- 360 a year, six to a robot.
- Job: hold the electronics floor at a fixed height over the chassis deck, and pass the upper body's weight down.
- Datum: the deck's top face. The floor's underside lies 36.86 mm above it.
- Deck: 4.76 mm aluminium with an M6 clinch nut in an 8.7 mm hole. Floor: 3.04 mm aluminium with a 6.6 mm hole. An M6 bolt passes through both and clamps with about 9 kN.
- Load: 45 kg of upper body, three times its weight over floor strips, shared by six: about 220 N each. Braking adds a small side load.
- The gap is open to the hall's air and to damp from mopping, and can be seen from outside.

Bolt clamp governs here: 9 kN against 220 N of weight. A plain sleeve turned from 25.4 mm bar does the job, in 6061-T6, with both ends faced in the lathe so that all six come out at the same 36.86 mm and the floor lies flat.

I keep the bar's full diameter. With the 0.5 mm broken edges and the nut's hole in the deck, the end bears on π/4 × (24.4² − 8.7²) = 408 mm², so the clamp presses the aluminium deck with only 22 MPa. The wide ends also hold the sleeve upright against side loads, without a spigot.

The bore is 6.6 mm, clear for M6 and equal to the hole in the floor. Black anodising suits the damp and the open view into the gap.

The model, in CadQuery:

```python
"""Spacer."""

import cadquery as cq

SHEET = 1.9
PLATE = 3.04
LEDGE_Z = 449
SHELL_Z = 487
SPACER_D = 25.4

DECK_TOP = LEDGE_Z - SHEET
FLOOR_Z = SHELL_Z - PLATE

d = SPACER_D
bore = 6.6
length = FLOOR_Z - DECK_TOP
lead = 0.5

ring = (
    cq.Workplane("XY")
    .circle(d / 2)
    .extrude(length)
    .faces("|Z")
    .edges()
    .chamfer(lead)
    .faces(">Z")
    .workplane()
    .hole(bore)
)

result = ring
```
